On the feed table of a busbar cutter, a fence on each side keeps the bar centred and square to the blade. This part is that fence. X is from the table's centreline.

- It slides along a slot in the 5 mm thick table, 5.8 mm wide, from x 21.1 to 113.9, square to the feed.
- The slot's middle is 37 mm from the frame and 33 mm from the table's front edge.
- An M5 × 20 coach bolt comes up through the slot, with its 13 mm head under the table. A wing nut on top clamps the fence by hand.
- The pair must close on any bar from 16 to 150 mm wide, up to 12 mm thick.
- It must not twist when bar is pushed against it by hand.
- We need 1,200 a year.

One bolt alone would let the fence turn, so two pegs under it run in the same slot. They are 5.6 mm across and 19.8 mm apart. With 0.2 mm of play the fence can tilt 0.2 / 19.8, about 0.6°.

The guiding edge must travel from x 8 to 75, which is 67 mm. The pegs take up 25.4 mm of the 92.8 mm slot and leave 67.4 mm. To put that travel in the right place, the edge stands 29 mm inward of the bolt, and the pegs sit 13 mm inward and 6.8 mm outward of it.

The pegs are 2 mm long. The outer one lies partly over the bolt head, so it must not reach through the table.

The part is S235, laser-cut from 8 mm plate and milled underneath to leave the pegs standing on a 6 mm body, then zinc-plated. That thickness leaves 9 mm of bolt for the wing nut.

CAD program (OpenSCAD, mm):

```openscad
// Side guide. The origin is on the bolt's axis, at the top of the table; -X points inward, to the table's centreline.

$fn = 96;

SLOT_W = 5.8;
GUIDE_W = 40;
GUIDE_L = 58;
GUIDE_T = 6;
GUIDE_REACH = 29;
GUIDE_R = 4;

// two pegs run in the table's slot and keep the guide square
PEG_D = SLOT_W - 0.2;
PEG_H = 2;
PEGS = [-13, 6.8];

eps = 0.01;

module rounded_rectangle(w, l, r) {
    offset(r = r)
        square([w - 2 * r, l - 2 * r], center = true);
}

difference() {
    union() {
        translate([GUIDE_W / 2 - GUIDE_REACH, 0, 0])
            linear_extrude(GUIDE_T)
                rounded_rectangle(GUIDE_W, GUIDE_L, GUIDE_R);

        for (x = PEGS)
            translate([x, 0, -PEG_H])
                cylinder(d = PEG_D, h = PEG_H + eps);
    }

    translate([0, 0, -eps])
        cylinder(d = SLOT_W, h = GUIDE_T + 2 * eps);
}
```
